Lower right flank cover of a cleaning robot, hiding the drive wheel. Trolleys and feet hit it; dirty water splashes it. 300 a year.

x is from the centreline, y rearward from mid-length, z from the floor.
- Flank plane: x 400. Tyre: out to x 360.
- Side panel above: lower edge at z 340. Rear cover: starts at y 285.
- Bumper: ends at y −168, x 393, and slides back 20 mm inside this cover. Its upper part, from z 223, slopes in by 22 mm; that band should run on and fade out toward the tail.
- Bracket pads: x 396.5, y −110 and 200, below z 213.
- Sonar, stuck on outside at y 98, z 174; its 15 × 38 mm back passes through.
- The squeegee swings out through this plane, by up to 30°: at work, from y 125 up to z 80 and from y 180 up to z 108; lifted, from y 110 up to z 122 and from y 174 up to z 165. Lifted, it can also roll by 3°, which adds up to 16 mm of height here.

A shell this size, at 300 a year, is vacuum-formed ABS: a cheap mould, tough under kicks, trimmed by router and painted. The wall is 3.5 mm, so the inner face lies at x 396.5. It meets the bracket pads, which are bonded on, and leaves 3.5 mm for the bumper to slide inside.

It runs from y −165 to 283.5 and from z 48 to 338, with narrow seams to its neighbours. The 22 mm band continues the bumper's line, runs out between y 185 and 278, and stiffens the sheet on the way. The foot turns in by 18 mm over its lowest 20 mm.

At the rear an arch is cut for the squeegee. It rises from the lower edge near y 66 to z 135 at y 96, and to z 183 from y 172 on. The lifted bar at full swing sets this height: at y 116 it reaches z 122, so a lower arch that suits the bar at work, with z 109 there, would collide with it by 13 mm, and by 29 mm if the bar has rolled as well. Lifted and rolled, the bar reaches z 138 at y 110, 6 mm below the arch, and its wheel fork z 181 at y 174, 2 mm below. The arch can't go much higher, as the sonar and the rear bracket pad lie just above it. A 17 × 40 mm slot takes the sonar's back.

The part in build123d (millimetres):

```python
"""Right skirt. It lies on the -x side, so the brief's distances from the centreline are negative x here."""

from functools import cache
from build123d import *

HALF_W, NOSE, CORNER = 400, 445, 160
FACE_X, SIDE_Y = HALF_W - CORNER, NOSE - CORNER
WALL, SEAM, TRIM_R, CREASE_R, VALLEY_R = 3.5, 1.5, 4, 10, 4
TOE_Z, FOOT_Z, BUMPER_Z, SLOT_Z, CHIN_Z, BELT_Z = 48, 68, 223, 254, 298, 338
WAIST = 22
TOE_IN = 18
SKIRT_Y, WAIST_END, TAIL_Z = -165, (185, 278), 183
SKIRT_ARCH = [(62, TOE_Z - 10), (96, 135), (172, TAIL_Z)]  # clears the squeegee lifted, rolled and at full swing
SONAR_W = 27
SONAR_H = 50
SKIRT_SONAR = (98, 174)


def block(x, y, z, mode=Mode.ADD):
    """A box between limits; a single figure is a width about the origin."""
    spans = [v if isinstance(v, tuple) else (-v / 2, v / 2) for v in (x, y, z)]
    with Locations(tuple((a + b) / 2 for a, b in spans)):
        Box(*(abs(b - a) for a, b in spans), mode=mode)


def outline(plane, corners, radius=0):
    with BuildSketch(plane) as sketch:
        Polygon(*corners, align=None)
        if radius:
            fillet(sketch.vertices(), radius)
    return sketch.sketch


def oblong(plane, centres, width, height, radius=None, angle=0):
    """Rounded rectangles, or slots with round ends if no radius is given."""
    with BuildSketch(plane) as sketch:
        with Locations(*centres):
            if radius:
                RectangleRounded(width, height, radius, rotation=angle)
            else:
                SlotOverall(max(width, height), min(width, height), rotation=angle + 90 * (height > width))
    return sketch.sketch


def cut_through(sketch, reach=700):
    extrude(sketch, reach, both=True, mode=Mode.SUBTRACT)


def facet(point, normal):
    return Plane(origin=point, z_dir=normal)


def faceted(planes, inset=0):
    """The solid that lies behind all the facets, each moved in by inset."""
    solid = Solid.make_box(2400, 2400, 2400, Plane((-1200, -1200, -1200)))
    for plane in planes:
        solid = solid.split(plane.offset(-inset), Keep.BOTTOM)
    return solid


def front_face(depth=0):
    """The nose, for sketches in x and z; its normal points out."""
    return Plane((0, depth - NOSE, 0), x_dir=(1, 0, 0), z_dir=(0, -1, 0))


def corner_face(side, depth=0):
    """A front corner, for sketches from the crease of the nose."""
    return Plane((side * FACE_X, -NOSE, 0), x_dir=(1, side, 0), z_dir=(side, -1, 0)).offset(-depth)


def side_face(side, depth=0):
    return Plane((side * (HALF_W - depth), 0, 0), x_dir=(0, side, 0), z_dir=(side, 0, 0))


def walls(z0=0, in0=0, z1=1, in1=0, narrow=0):
    """Facets of nose, corners and flanks that lie in0 inside the plan at z0 and in1 at z1; narrow moves the flanks further in."""
    plan = [front_face(), corner_face(1), corner_face(-1), side_face(1, narrow), side_face(-1, narrow)]
    return [facet(p.from_local_coords((0, z0, -in0)), p.z_dir + Vector(0, 0, (in1 - in0) / (z1 - z0))) for p in plan]


def blend(form, inset, reach=1100):
    """Grows a faceted core out to inset under the skin, which rounds its ridges, and fillets its valleys."""
    offset(amount=CREASE_R - inset)
    Box(2 * reach, 2 * reach, 2 * reach, mode=Mode.INTERSECT)
    normals = {}
    for face in form.faces():
        for edge in face.edges().filter_by(lambda e: e.length > 0.001 and max(map(abs, e @ 0.5)) < reach - 1):
            normals.setdefault(edge, []).append(face.normal_at(edge @ 0.5))
    fillet([edge for edge, pair in normals.items() if (pair[0] - pair[-1]).length > 0.05], VALLEY_R + inset)


@cache
def skirt_form(inset):
    """The shape of the left skirt, whose waist runs out toward the tail."""
    waist = [facet((HALF_W - WAIST, 0, 0), (-1, 0, 0)), facet((HALF_W, 0, BUMPER_Z), (BUMPER_Z - SLOT_Z, 0, -WAIST)),
             facet((HALF_W, 0, BELT_Z), (CHIN_Z - BELT_Z, 0, WAIST)), facet((HALF_W, WAIST_END[1], 0), (WAIST_END[0] - WAIST_END[1], WAIST, 0))]
    with BuildPart() as form:
        add(faceted([side_face(1), walls(TOE_Z, TOE_IN, FOOT_Z, 0)[3]], CREASE_R))
        add(faceted(waist, -CREASE_R), mode=Mode.SUBTRACT)
        blend(form, inset)
    return form.part


@cache
def make_left_skirt():
    with BuildPart() as skirt:
        add(skirt_form(0))
        block((0, 500), (SKIRT_Y, SIDE_Y - SEAM), (TOE_Z, BELT_Z), Mode.INTERSECT)
        add(skirt_form(WALL), mode=Mode.SUBTRACT)
        # The arch that the squeegee swings in
        cut_through(outline(Plane.YZ, [*SKIRT_ARCH, (NOSE, TAIL_Z), (NOSE, SKIRT_ARCH[0][1])], TRIM_R))
        cut_through(oblong(Plane.YZ, [SKIRT_SONAR], SONAR_W - 10, SONAR_H - 10))
    return skirt.part


@cache
def make_right_skirt():
    with BuildPart() as skirt:
        mirror(make_left_skirt(), Plane.YZ)
    return skirt.part


result = make_right_skirt()
```
